Warm air from a 1 W video board leaves a small quadcopter through a window in its deck, 8.6 mm wide in x and 18.9 mm long in y, which needs a cover that hides the chips and keeps fingers off them. The cover sits in an octagonal recess about the same centre, 18.8 mm across flats on its floor at z 24.6 mm and 21 mm at the deck's surface at z 25.3, with 1.8 mm holes at x ±6.4 down to z 23.65; chips reach z 24.1, and propeller blades can pass over at z 28. Only fingers load it, indoors or in dry air up to 40 °C, and 200,000 are needed a year.

The cover must close the view but not the air. It is an octagon 18.2 mm across and 1.1 mm thick, held with its underside at z 24.9 by four small feet and by the shoulders of two pegs. That leaves a gap of 0.3 mm: about 54 mm of rim, clear of the raised band's ends, x 0.3 = 16 mm² of outlet.

The 1.6 mm pegs have 0.1 mm of room for glue on the radius and end at z 23.7, inside the deck's thickness.

A raised band, 5.4 mm wide, runs across to 10.5 mm on each side. It tops out at z 26.8, 1.2 mm below the blades, and is cored from below to a 1.1 mm skin so that it doesn't sink as it cools. Round pegs would spoil that: their shoulders would stand in the hollow as solid columns 2.6 mm across, more than twice the skin, and leave sink marks on the band. So each peg and its shoulder form a cross of two ribs from the peg's end up to the skin at z 25.7, where the ribs are 0.6 mm thick. The cross is 1.6 mm across in the deck's hole and 2.6 mm above it. At 0.55 of the skin's thickness such ribs hardly mark it, and the cross leaves more room for glue. A shallow groove follows the octagon.

ABS suits a small stiff cover that is glued in, and injection moulding forms pegs, feet and band in one shot.

The part in CadQuery (millimetres):

```python
"""Top plate."""

import math
import cadquery as cq

WALL = 0.95
DRAFT = 0.6
DECK_Z = 25.3
RECESS_Z = 24.6
PLATE_HALF, PLATE_CORNER, PLATE_Z, PLATE_TOP, PLATE_BEVEL = 9.1, 5.6, 24.9, 26, 0.55  # the gap under its rim lets the warm air out
GROOVE_HALF, GROOVE_CORNER, GROOVE_W, GROOVE_DEEP = 7, 4.7, 0.7, 0.2
STRAP_HALF, STRAP_TOP, STRAP_FLAT, STRAP_END = 2.7, 26.8, 9.1, 10.5
PLATE_PEG_X, PLATE_PEG_D, PLATE_PEG_RIB, PLATE_FEET = 6.4, 1.6, 0.6, (10.6, 14.4)
CEILING = RECESS_Z - WALL


def level(z):
    return cq.Workplane("XY", origin=(0, 0, z))


def octagon(z, half, corner):
    points = [(half, -corner), (half, corner), (corner, half), (-corner, half)]
    return level(z).polyline(points + [(-x, -y) for x, y in points]).close()


def turned(*points):
    """A solid of revolution about z through (radius, z) points."""
    return cq.Workplane("XZ").polyline(points).close().revolve(360, (0, 0), (0, 1))


def peg(r, z0, z1, draft=DRAFT):
    """A round boss or bore that narrows from z0 to z1."""
    return turned((0, z0), (r, z0), (r - abs(z1 - z0) * math.tan(math.radians(draft)), z1), (0, z1))


def block(width, depth, z0, z1, draft=0.0):
    """A rib or pocket that narrows from z0 to z1."""
    return level(z0).rect(width, depth).extrude(z1 - z0, taper=draft)


def plate_hollow():
    """The band is cored out from below."""
    return block(2 * (PLATE_HALF - 1.1), 2 * (STRAP_HALF - WALL), PLATE_Z, STRAP_TOP - 1.1)


def plate_peg():
    """A peg and its shoulder: a cross of two ribs, thin enough not to mark the band's skin."""
    r = PLATE_PEG_D / 2
    body = turned(
        (0, CEILING + 0.05),
        (r - 0.3, CEILING + 0.05),
        (r, CEILING + 0.35),
        (r, RECESS_Z),
        (r + 0.5, RECESS_Z),
        (r + 0.5, PLATE_TOP),
        (0, PLATE_TOP),
    )
    cross = block(4 * r, PLATE_PEG_RIB, PLATE_TOP, CEILING, DRAFT).union(
        block(PLATE_PEG_RIB, 4 * r, PLATE_TOP, CEILING, DRAFT)
    )
    return body.intersect(cross)


def make_top_plate():
    plate = (
        octagon(PLATE_Z, PLATE_HALF, PLATE_CORNER)
        .extrude(PLATE_TOP - PLATE_Z)
        .edges("|Z")
        .fillet(1.2)
        .faces(">Z")
        .edges()
        .chamfer(PLATE_BEVEL)
    )

    groove = octagon(PLATE_TOP, GROOVE_HALF, GROOVE_CORNER).extrude(-GROOVE_DEEP)
    island = (
        octagon(PLATE_TOP, GROOVE_HALF, GROOVE_CORNER)
        .offset2D(-GROOVE_W, "intersection")
        .extrude(-GROOVE_DEEP)
    )
    plate = plate.cut(groove.cut(island))

    half = [(STRAP_END, DECK_Z + 0.05), (STRAP_END, DECK_Z + 0.45), (STRAP_FLAT, STRAP_TOP)]
    strap = (
        cq.Workplane("XZ")
        .polyline(half + [(-x, z) for x, z in reversed(half)])
        .close()
        .extrude(STRAP_HALF, both=True)
        .edges()
        .filter(lambda e: e.Center().z > DECK_Z + 0.6)
        .fillet(0.25)
    )
    plate = plate.union(strap).cut(plate_hollow())

    for x in (-PLATE_PEG_X, PLATE_PEG_X):
        plate = plate.union(plate_peg().translate((x, 0, 0)))

    foot = peg(0.7, PLATE_Z + 0.1, RECESS_Z).val()
    feet = level(0).rarray(*PLATE_FEET, 2, 2).eachpoint(lambda loc: foot.moved(loc))
    return plate.union(feet)


result = make_top_plate()
```
